Six cranks carry the leg plates of a walking toy, which makes 600,000 a year, and a ten-year-old fits them by hand without tools. From the end of a 2 mm steel axle, which has a flat 0.5 mm deep over its last 8.5 mm, the body's wall lies 11 mm inward; a screw head stands 1.6 mm off that wall, 12.5 mm from the axle's centre. A 2 x 11 mm rivet with a head 4 mm across and 1 mm high must sit 14.5 mm from the axle, put in from the wall side, with its tip 6 mm beyond the axle's end, and a leg plate turns on it and sweeps across that end. The crank passes on up to 140 mN·m and may take 20.5 N at the rivet.

The rivet's head sweeps over the screw, while the hub needs length to sit straight on a thin axle. So the hub is 10 mm long, which leaves 1 mm to the wall, but the eye for the rivet is only 5 mm thick and lies at the outer end. The rivet's head then passes 3.4 mm above the screw.

Acetal is tough and springy enough for press fits, and moulding gives all the bores at once. They are 2.05 mm and slide on freely; only the last 1.6 mm grips, at 1.9 mm on the axle and 1.95 mm on a rivet of nominal size, to keep the hand force down. The axle's fit is tighter because nothing else holds the crank on.

A flat in the hub sets the angle before the grip begins, carries the torque and stops on the axle's shoulder with the faces flush. A second hole, at 9.5 mm, would give a shorter step. The round arm is cored from the outer face.

The part in FreeCAD (millimetres):

```python
"""Crank. The outer face is z = 0; the round arm points along y, and the draft falls away from its middle."""

import FreeCAD as App
import Part
from FreeCAD import Vector
from math import radians, tan

AXLE = 2
SLIP_BORE, PRESS_BORE, GRIP = 2.05, 1.95, 1.6  # a crank's bores slide on, but for a last land that is pressed home by hand
HUB_BORE = 1.9  # the land on the axle is tighter than the pin's, as nothing else keeps a crank on
AXLE_FLAT, AXLE_FLAT_LENGTH = 0.5, 8.5  # clocks a crank 7 before it grips, and carries the torque
THROW = 14.5
SPARE_THROW = 9.5
CRANK_EYE = 5
CRANK_ARM = 4.6
CRANK_THICK = 5
CRANK_HUB = 10
CRANK_CORE, CRANK_CORE_LENGTH = 1.4, 4
LEAD_IN, EDGE_BREAK, DRAFT = 0.3, 0.2, 0.6
LEAN = tan(radians(DRAFT))


def drafted(diameter, length, way=1):
    """Both radii and the length of a moulded pin that narrows (1) or widens (-1) from that diameter."""
    return diameter / 2, diameter / 2 - way * length * LEAN, length


def slot(start, end, radius, z):
    """The outline of a slot along y at that height, between the centres of its round ends."""
    up = Vector(0, 0, 1)
    return Part.Wire([
        Part.makeLine(Vector(radius, start, z), Vector(radius, end, z)),
        Part.makeCircle(radius, Vector(0, end, z), up, 0, 180),
        Part.makeLine(Vector(-radius, end, z), Vector(-radius, start, z)),
        Part.makeCircle(radius, Vector(0, start, z), up, 180, 360),
    ])


middle = Vector(0, 0, CRANK_THICK / 2)
bores = [(0, HUB_BORE, CRANK_HUB), (SPARE_THROW, PRESS_BORE, CRANK_THICK), (THROW, PRESS_BORE, CRANK_THICK)]

wide, narrow, half = drafted(CRANK_EYE, CRANK_THICK / 2)
eyes = Part.makeLoft([
    slot(SPARE_THROW, THROW, narrow, 0),
    slot(SPARE_THROW, THROW, wide, half),
    slot(SPARE_THROW, THROW, narrow, CRANK_THICK),
], True, True)
hub = Part.makeCone(*drafted(CRANK_EYE, CRANK_HUB - CRANK_THICK / 2), middle)
hub = hub.fuse(Part.makeCone(*drafted(CRANK_EYE, CRANK_THICK / 2), middle, Vector(0, 0, -1)))
arm = Part.makeCylinder(CRANK_ARM / 2, SPARE_THROW, middle, Vector(0, 1, 0))
crank = hub.fuse(arm).fuse(eyes).removeSplitter()

wide, narrow, depth = drafted(CRANK_CORE, CRANK_THICK - CRANK_CORE)
reach = (CRANK_CORE_LENGTH - CRANK_CORE) / 2
start, end = SPARE_THROW / 2 - reach, SPARE_THROW / 2 + reach
crank = crank.cut(Part.makeLoft([slot(start, end, wide, 0), slot(start, end, narrow, depth)], True, True))

for y, land, top in bores:
    slip = GRIP + EDGE_BREAK
    bore = Part.makeCylinder(land / 2, GRIP, Vector(0, y, 0)).multiFuse([
        Part.makeCone(land / 2, SLIP_BORE / 2, EDGE_BREAK, Vector(0, y, GRIP)),
        Part.makeCylinder(SLIP_BORE / 2, top - LEAD_IN - slip, Vector(0, y, slip)),
        Part.makeCone(SLIP_BORE / 2, SLIP_BORE / 2 + LEAD_IN, LEAD_IN, Vector(0, y, top - LEAD_IN)),
    ])
    crank = crank.cut(bore)

# The flat in the bore has a lead-in of its own, and stops the crank on the axle's shoulder
flat = AXLE / 2 - AXLE_FLAT
profile = [
    (flat, 0),
    (CRANK_EYE / 4, 0),
    (CRANK_EYE / 4, AXLE_FLAT_LENGTH),
    (flat + EDGE_BREAK, AXLE_FLAT_LENGTH),
    (flat, AXLE_FLAT_LENGTH - LEAD_IN),
    (flat, 0),
]
outline = Part.makePolygon([Vector(-SLIP_BORE / 2, y, z) for y, z in profile])
crank = crank.fuse(Part.Face(outline).extrude(Vector(SLIP_BORE, 0, 0))).removeSplitter()

result = crank
Part.show(result)
```
